Pocket pliers need a renewable wire-cutting edge, one in each jaw, 200,000 a year. The two are identical, and the second is turned over about the jaw's long axis.

Measure from the jaw rivet, y toward the tip, with the jaws meeting at x = 0. The seat is a flat floor on the plane where the jaws cross. It has a back wall at x = -8.6, which runs down to y = 6.5, and an end wall at y = 18.8 that reaches to x = -2.6 and then slopes away toward (-0.6, 22). The corner between the walls has a 2 mm radius. The other jaw's hub turns within 8.9 mm of the rivet, and its edge stands at x = 1.6 when shut. Fully open, its shoulder comes up to a line from (-12.8, 2.9) to (-6.7, 8.1). There is 4 mm of depth above the floor, and the jaw behind it is 4 mm thick.

It must cut 1.6 mm medium-hard steel wire. A 300 N squeeze, 85 mm from the rivet, gives up to 2.55 kN at 10 mm. The owner changes it with a small key.

A cutting edge wants more hardness than a jaw can bear, so this is O1 tool steel at 60 HRC, blanked, then ground and blackened. O1 can rust, so it needs a drop of oil.

The plate is 1.8 mm thick and fills the seat back to both walls. The straight part of its back is 8.5 mm long, so 2.55 kN would give about 170 MPa there if it were spread evenly. One M2.5 screw at (-5.4, 14.2) passes through a 3 mm hole. That play is meant to leave the load to the walls, so that the screw only retains. The corner radius is 2.2 mm, so it clears the seat's 2 mm.

The back reaches down the wall, past the load at y = 10. If the plate ended square at y = 9.3, the straight part would start at y = 9.8, only 0.2 mm from that load. The wall can only push, so about 0.6 mm of it would carry the 2.55 kN, at some 2,400 MPa on average and a peak of about 4,700 MPa at the end. The jaw's stainless 420 yields near 1,400 MPa even when hardened, so the wall would dent and the plate would turn against its screw. With the corner at (-8.6, 7), the straight part starts at y = 8.1, which is 1.9 mm beyond the load. About 5.8 mm of the wall then carries it, and the peak is about 500 MPa. From that corner the plate slopes up to (-5.8, 9.3), and clears the other jaw's shoulder by about 0.4 mm.

The edge lies on the crossing plane and reaches 0.7 to 0.9 mm past x = 0, so the two edges pass and shear the wire. It is ground at 55° from the back, with a land of 0.06 to 0.09 mm. Near the hub the edge steps back to x = 0, where the bevel leaves it 1 mm thick. This blunt notch takes hard wire where the leverage is greatest.

CAD program (CadQuery, mm):

```python
"""Cutter insert. x and y run from the jaw rivet; z = 0 is mid-thickness, and the top face (+z) lies on the seat's floor."""

from math import hypot, radians, tan
import cadquery as cq

HUB_R = 8.9
INSERT_T = 1.8
POCKET_X = -8.6
POCKET_Y = 18.8
INSERT_SCREW = (-5.4, 14.2)
INSERT_HOLE = 3
INSERT = [(0, HUB_R + 0.4, 0.4), (0, 11, 0.5), (0.7, 11.8, 0.5), (0.9, POCKET_Y, 0.5), (-1.5, 20.3, 0.4), (-2.6, POCKET_Y, 1.4), (POCKET_X, POCKET_Y, 2.2), (POCKET_X, 7, 0.5), (-5.8, HUB_R + 0.4, 0.5)]  # the back reaches past the load at the notch
INSERT_BEVELS = [([(0.6, 8), (0.95, 22)], INSERT_T / 2 - 0.1, -55)]
BLADE = 2


def outline(corners, thickness):
    body = cq.Workplane("XY").polyline([c[:2] for c in corners]).close().extrude(thickness / 2, both=True)
    for x, y, radius in corners:
        body = body.edges("|Z").edges(cq.selectors.NearestToPointSelector((x, y, 0))).fillet(radius)
    return body


def wheel(edge, z, angle):
    """What the grinding wheel takes off along an edge."""
    side, slope = (1 if angle > 0 else -1), tan(radians(angle))
    width = (side * BLADE / 2 + side * 0.1 - z) / slope
    (x0, y0), (x1, y1) = edge
    dx, dy = x1 - x0, y1 - y0
    section = cq.Plane(origin=(x0, y0, 0), xDir=(-dy, dx, 0), normal=(dx, dy, 0))
    points = [(inward, z + up * slope) for inward, up in ((-0.5, -0.5), (width, width), (-0.5, width))]
    return cq.Workplane(section).polyline(points).close().extrude(hypot(dx, dy))


insert = (
    outline(INSERT, INSERT_T)
    .faces(">Z")
    .workplane(origin=(0, 0, 0))
    .pushPoints([INSERT_SCREW])
    .hole(INSERT_HOLE)
    .cut(wheel(*INSERT_BEVELS[0]))
)

result = insert
```
